Dust must stay out of a control cabinet whose door is shut by two quarter-turn locks, by hand.

All sizes are centred on the doorway; depths are from the wall's outer face.
- Doorway: 478 × 808 mm.
- The door's folded rim, 1.5 mm thick and 472 × 802 mm outside, ends at a depth of 16.2 mm.
- Behind it, a flat steel frame faces the door at a depth of 19.0 mm. It is open in the middle over 446 × 776 mm.
- The seal is fitted through the doorway and stays on the frame when the door opens.
- Doors are opened often and may hang a millimetre out of place.
- 5 to 40 °C, indoors.
- 150 a year.

The gap between door rim and frame is 19.0 − 16.2 = 2.8 mm. A foam ring 4 mm thick is squeezed by 1.2 mm, or 30%. That takes up an uneven door, and foam is soft enough for the locks to close by hand.

The ring is 8 mm wide. The 1.5 mm door rim lands about 4 mm from its inner edge and 2.5 mm from its outer edge, so a door that hangs 1 mm out still meets foam all round.

Outside it measures 477 × 807 mm, half a millimetre less than the doorway on each side, so it goes in flat and is glued to the frame. Its inner edge lies 7.5 mm outside the frame's opening.

It is laser-cut from sheet as one closed ring. Strip would waste less foam, but has joints at the corners, where dust gets in.

The part in OpenSCAD (millimetres):

```openscad
// Door seal, centred on the doorway. z = 0 is the face glued to the frame, 19.0 mm deep; z runs outward, to the door.

$fn = 96;

DOOR_WAY = [478, 808];
FOAM_T = 4;
FOAM_W = 8;
eps = 0.01;

module rounded_rectangle(size, r) {
    offset(r = r)
        square([size.x - 2 * r, size.y - 2 * r], center = true);
}

module seal() {
    side = [DOOR_WAY.x - 1, DOOR_WAY.y - 1];

    difference() {
        linear_extrude(height = FOAM_T)
            rounded_rectangle(side, 2);
        translate([0, 0, -eps])
            linear_extrude(height = FOAM_T + 2 * eps)
                rounded_rectangle([side.x - 2 * FOAM_W, side.y - 2 * FOAM_W], 2);
    }
}

seal();
```
